A drone's 66.6 V battery feeds four motors through a power board, and this is the conductor for one pole. Two identical ones lie side by side on the board, with their centre lines 13 mm apart, so the yearly need is 4,000.

Measured from the conductor's middle, five connector poles of 8 mm diameter stand on it at 0, ±26 and ±52 mm. The battery comes in at the middle one. Each of the others feeds one motor, with 45 A in hover and 165 A at peak. The fixing screws' heads leave 72 mm of room on each side of the middle. The conductor must also join the board's own copper, which taps off up to 17 A, mostly for the two spray nozzles.

The whole board is potted afterwards, so heat leaves slowly.

Since the battery feeds the middle, each half carries two motors at most: 90 A in hover and 330 A for a moment at peak. If the board's 17 A all leave from the same half, that makes 107 A and 347 A.

I take a copper bar of 10 x 4 mm. Its 40 mm² carry 107 / 40 = 2.7 A/mm² in hover, which stays cool even when potted, and 8.7 A/mm² at a short peak. The 10 mm width gives each 8 mm pole a full seat, and leaves 13 − 10 = 3 mm to the other pole's bar. A wider bar would eat into that gap.

It is 132 mm long, so it passes the outer poles by 10 mm and ends 6 mm before the room does.

There is nothing to bend or drill, so it is simply sawn from flat stock and tumbled to take off the burrs. Tin plating then lets the poles and the board be soldered to it reliably.

The model, in CadQuery:

```python
"""Bus bar."""

import cadquery as cq

BUS_BAR = (132, 10, 4)


def make_bus_bar():
    return cq.Workplane("XY").box(*BUS_BAR, centered=(True, True, False))


result = make_bus_bar()
```
